A glue cartridge, 50 mm across at most and 215 long, sits in a pressure vessel filled with air at 6 bar; this part is the vessel's wall. Measured from its lower end, the cartridge's shoulder stands at 17, and its rim must stick out 7 mm at the top for the fingers. Both ends are closed by screw caps with an M55 x 1.5 internal thread 8 long, which starts 9 mm from the end face that the tube bottoms on. Next to that face each cap has a centring bore of 53, with an O-ring 52.5 x 1.5 in a groove 3.5 from it. Two slit collars, bored 55.1 and 10 thick, grip the outside at heights 61 and 134. Operators open the top cap many times a shift. The need is 400 a year.

The length follows from the cartridge: 17 + 215 − 7 = 225 mm. The bore is 50.5, which still passes a cartridge at its 50 mm limit. The outside is 55, straight from thread to collars, so no shoulder is needed.

Drawn 6061-T6 tube already has nearly this shape, and turning adds only the ends. Each end has a pilot of 52.92 for the cap's 53 bore. The O-ring seals on this smooth pilot, so the thread never has to seal. An M55 thread follows, to 19 mm from the end. The pilot has the thinnest full wall, 1.21 mm, where 6 bar gives 0.6 x 25.25 / 1.21 = 12.5 MPa, far below the alloy's yield.

The pilot's edge tapers over 1 mm so that it enters the O-ring without cutting it. The mouth is eased by 0.4 for the cartridge. Black anodising hardens the threads that are opened every day.

CAD program (CadQuery, mm):

```python
"""Holder tube."""

import cadquery as cq

CARTRIDGE_L = 215
CARTRIDGE_Z = 17
CARTRIDGE_GRIP = 7
TUBE_D = 55
TUBE_BORE = 50.5
TUBE_L = CARTRIDGE_Z + CARTRIDGE_L - CARTRIDGE_GRIP
PILOT_D, PILOT_L, PILOT_PLAY, PILOT_LEAD, MOUTH_EDGE = 53, 6.5, 0.08, 0.3, 0.4  # each end of the tube centres its cap, and bottoms in it


def turned(*profile):
    """Revolves (diameter, z) points about z."""
    return (
        cq.Workplane("XZ")
        .polyline([(d / 2, z) for d, z in profile])
        .close()
        .revolve(360, (0, 0, 0), (0, 1, 0))
    )


pilot = PILOT_D - PILOT_PLAY
end = [(TUBE_BORE, 1), (TUBE_BORE + 2 * MOUTH_EDGE, 0), (pilot - 2 * PILOT_LEAD, 0), (pilot, 1), (pilot, PILOT_L), (TUBE_D, PILOT_L + 1)]
tube = turned(*end, *[(d, TUBE_L - z) for d, z in reversed(end)])

result = tube
```
